- Covers live parts behind the lid of a 690 V box, and is taken off for work on the bars.
- Datum: the box's middle; x right, y up.
- It lies in a recess of 620 x 420 mm. The corners are cut along |x| + |y| = 486.5. At top and bottom the recess steps in to |y| = 200 for |x| under 34.4, and is back out at 44.4.
- Eight latches with 7 mm necks: (±291, ±135), (±85, -191), (±235, -191).
- Two switches stand through it, x = -280.8 to -68.7, y = -131 to 57. Their lugs must stay trapped behind its upper edge, from y = 58 up, and behind its lower edge, from y = -135 down to -138.
- Clip-in strips close the rest. They need windows 196 mm high centred on y = -37, with inner edges at x = ±27.5, the right one ending at 279.9, in sheet of 3 ±0.3 mm.
- Pillars behind, at (17, 47.5), (17, -72.5), (97.5, -167), (222.5, -167), (103.5, 92), (222.5, 92).
- A hand presses 100 N. 2,000 a year.

Everything asked of this cover lies in one plane, so I cut it from flat 3 mm polycarbonate sheet, grade V0. Routing does outline, windows and holes in one set-up. At 2,000 a year that avoids a mould more than 600 mm long.

The outline follows the recess with 0.7 mm of play all round. Latch holes are 7.3 mm for the 7 mm necks.

The left window runs from x = -281.5 to -27.5. Its lower edge, at y = -135, laps the switches' lower lugs by 3 mm. Over the switches its upper edge drops 3 mm, to y = 58, which covers their upper lugs. Beside them, from -61.5 to -27.5, it keeps the full 196 mm for a strip, and the step stops that strip from sliding. The right window is a plain 252.4 x 196 mm. Corners are 1.4 mm in radius.

The 55 mm bridge between the windows is the soft spot. Between pillars 120 mm apart, with its ends held, it sinks 100 x 120³ / (192 x 2,300 x 124) = 3.2 mm under the hand. Real ends give more, so this is to be tested.

The model, in FreeCAD:

```python
"""Touch guard."""

import math

import FreeCAD as App
import Part
from FreeCAD import Vector

WIDTH = 640
HEIGHT = 440
SEAL_INSET, SEAL_CORNER = 6.5, 42
SEAL_PIER_HALF, SEAL_PIER_STEP = 33, 10
SEAL_R = 6
SEAL_W = 4
SEAL_LIP = 1.5
GUARD_T = 3
GUARD_PLAY = 0.7
FIELD_Y = -37
FIELD_IN, FIELD_OUT, FIELD_HALF, FIELD_OVER_SWITCH, FIELD_R = 27.5, 281.5, 98, 95, 1.4
LATCH_INSET, LATCH_SIDE_Y, LATCH_BOTTOM_X = 29, 135, (-235, -85, 85, 235)
LATCH_NECK_D = 7
LATCH_HOLE = LATCH_NECK_D + 0.3
STRIP_RIB = 18
STRIP_GAP = 0.6
STRIP_LAP = 1
WIDE_STRIPS, STRIP_PITCH = 4, 3 * STRIP_RIB + STRIP_GAP


def poly(points, r):
    """A polygon face with its corners rounded by r."""
    corners = [Vector(x, y, 0) for x, y in points]
    arcs = []
    for i, corner in enumerate(corners):
        before = (corners[i - 1] - corner).normalize()
        after = (corners[(i + 1) % len(corners)] - corner).normalize()
        half = before.getAngle(after) / 2
        reach = r / math.tan(half)
        middle = corner + (before + after).normalize() * (r / math.sin(half) - r)
        arcs.append(Part.Arc(corner + before * reach, middle, corner + after * reach).toShape())
    edges = []
    for i, arc in enumerate(arcs):
        following = arcs[(i + 1) % len(arcs)]
        edges.append(arc)
        edges.append(Part.LineSegment(arc.valueAt(arc.LastParameter), following.valueAt(following.FirstParameter)).toShape())
    return Part.Face(Part.Wire(edges))


def with_mirror(points):
    """The right half of an outline, followed by its left half."""
    return [*points, *((-x, y) for x, y in reversed(points) if x)]


def seal_outline(grow):
    """All inside the lid seal's middle line, grown outward. The line runs 3.5 mm outside the recess."""
    x, y = WIDTH / 2 - SEAL_INSET, HEIGHT / 2 - SEAL_INSET
    upper = [(SEAL_PIER_HALF, y - SEAL_PIER_STEP), (SEAL_PIER_HALF + SEAL_PIER_STEP, y), (WIDTH / 2 - SEAL_CORNER, y), (x, HEIGHT / 2 - SEAL_CORNER)]
    outline = poly(with_mirror([*upper, *((a, -b) for a, b in reversed(upper))]), SEAL_R)
    return outline.makeOffset2D(grow)


LATCHES = [
    *(Vector(s * (WIDTH / 2 - LATCH_INSET), y, 0) for s in (-1, 1) for y in (LATCH_SIDE_Y, -LATCH_SIDE_Y)),
    *(Vector(x, LATCH_INSET - HEIGHT / 2, 0) for x in LATCH_BOTTOM_X),
]

# The switch field steps down beside its narrow strip, and so keeps it from sliding
step = FIELD_IN + 2 * (STRIP_RIB - STRIP_LAP)
switch_field = [(-FIELD_IN, -FIELD_HALF), (-FIELD_IN, FIELD_HALF), (-step, FIELD_HALF), (-step, FIELD_OVER_SWITCH), (-FIELD_OUT, FIELD_OVER_SWITCH), (-FIELD_OUT, -FIELD_HALF)]
wide_end = step + WIDE_STRIPS * STRIP_PITCH
wide_field = [(FIELD_IN, -FIELD_HALF), (wide_end, -FIELD_HALF), (wide_end, FIELD_HALF), (FIELD_IN, FIELD_HALF)]

up = Vector(0, 0, GUARD_T)
guard = seal_outline(-SEAL_W / 2 - SEAL_LIP - GUARD_PLAY).extrude(up)
for field in (switch_field, wide_field):
    guard = guard.cut(poly(field, FIELD_R).translated(Vector(0, FIELD_Y, 0)).extrude(up))
for latch in LATCHES:
    guard = guard.cut(Part.makeCylinder(LATCH_HOLE / 2, GUARD_T, latch))

result = guard
Part.show(result)
```
